Four of these hold a control unit in a cabinet door, so we need 80,000 a year. Fitters hang them on the unit from behind, often overhead, and they must not drop off before they are tightened.

Each hangs in two slots in the unit's plastic side wall, 19 mm apart. The slots are 2.5 mm wide and 5 mm high, through a wall 4.2 mm thick. Measured from the slots' rear edge, the back of the door lies 10.5 to 15.7 mm forward, and its cutout starts up to 1 mm out from the wall. An M4 x 40 screw with an 8 mm head, carried by this part, pushes on the door with 190 N; a nut locks it. Nothing may stand more than 20 mm off the wall. Expect outdoor damp and engine vibration.

Steel suits a small hook under constant load: 2 mm mild steel, stamped in a progressive die, bent into a channel and zinc plated against damp.

The two cheeks are 19 mm apart and each ends in a hook. Its neck is 2.7 mm high and its nose drops 2 mm behind the wall, so 4.7 mm passes the 5 mm slot. Each hook carries 95 N. Even if it bears only at its far end, 3.2 mm out, the neck sees 95 x 3.2 / (2 x 2.7² / 6) = 125 MPa. The steel yields at 235 MPa, which leaves room for the pull that the screw's offset puts on the nose.

The throat is 0.1 mm tighter than the wall, so the clamp grips while loose. A small relief clears the slot's inner edge.

The screw sits 6 mm from the wall, where it lands on the door and its head clears the body by 2 mm. A drawn collar lengthens the thread from 2 to 3.3 mm. The cheeks end 8 mm forward of the slot edge, short of the thickest door. The whole clamp stands 12 mm off the wall.

The part in FreeCAD (millimetres):

```python
"""Clamp. Y runs outward from the unit's wall and Z forward to the door, from the clamp's rear face; the slots' rear edge is at Z = 17."""

import FreeCAD as App
import Part
from FreeCAD import Vector

SLOT_PITCH = 19
SLOT_WALL = 4.2
CLAMP_T, CLAMP_R, CLAMP_DEPTH, CLAMP_H, CORNER_R = 2, 2, 12, 25, 1
HOOK_Z, HOOK_NECK, HOOK_NOSE, HOOK_W, HOOK_R = 17, 2.7, 2, 3, 0.4
RELIEF_W, RELIEF_H = 0.9, 0.5  # clears the slot's sharp inner edge
HOOK_GRIP = 0.1  # the wall is sprung by this between heel, nose and horn, so a loose clamp stays on
JACK_D = 4
JACK_Y = 6
COLLAR_H = 1.3


def hook_outline():
    """One cheek of the clamp, as (outward from the wall, height, corner radius): heel and horn lie on the wall, the nose behind it."""
    back, throat, neck, tip = CLAMP_DEPTH, HOOK_GRIP - SLOT_WALL, HOOK_Z + HOOK_NECK, HOOK_Z - HOOK_NOSE
    horn = [(back, 0, 0), (back, CLAMP_H / 2, CORNER_R), (back / 3, CLAMP_H, CORNER_R), (0, CLAMP_H, CORNER_R), (0, CLAMP_H - CLAMP_T, 0)]
    nose = [(HOOK_R, neck, HOOK_R), (throat - HOOK_W, neck, CORNER_R), (throat - HOOK_W, tip, CORNER_R), (throat, tip, HOOK_R)]
    relief = [(throat, HOOK_Z + RELIEF_H, HOOK_R), (throat + RELIEF_W, HOOK_Z + RELIEF_H, HOOK_R), (throat + RELIEF_W, HOOK_Z, 0)]
    return [*horn, *nose, *relief, (HOOK_R, HOOK_Z, HOOK_R), (0, CLAMP_R + CLAMP_T, 0), (0, 0, 0)]


def trough(width, height, z, radius):
    """A block standing on height z, with its two lower edges along Y rounded."""
    block = Part.makeBox(width, 2 * CLAMP_DEPTH, height, Vector(-width / 2, -CLAMP_DEPTH, z))
    edges = [e for e in block.Edges if e.BoundBox.YLength > CLAMP_DEPTH and e.CenterOfMass.z < z + height / 2]
    return block.makeFillet(radius, edges)


width = SLOT_PITCH + CLAMP_T

inside = trough(width - 2 * CLAMP_T, 2 * CLAMP_H, CLAMP_T, CLAMP_R)
channel = trough(width, CLAMP_H, 0, CLAMP_R + CLAMP_T).cut(inside)

points = [Vector(-width, y, z) for y, z, radius in hook_outline()]
cheek = Part.Face(Part.makePolygon(points + points[:1])).extrude(Vector(2 * width, 0, 0))
for y, z, radius in hook_outline():
    if radius:
        corner = Vector(0, y, z)
        edge = min(cheek.Edges, key=lambda e: e.CenterOfMass.distanceToPoint(corner))
        cheek = cheek.makeFillet(radius, [edge])

collar = Part.makeCylinder((JACK_D + CLAMP_T) / 2, COLLAR_H, Vector(0, JACK_Y, CLAMP_T))
jack_hole = Part.makeCylinder(JACK_D / 2, CLAMP_H, Vector(0, JACK_Y, 0))

result = channel.common(cheek).fuse(collar).cut(jack_hole).removeSplitter()
Part.show(result)
```
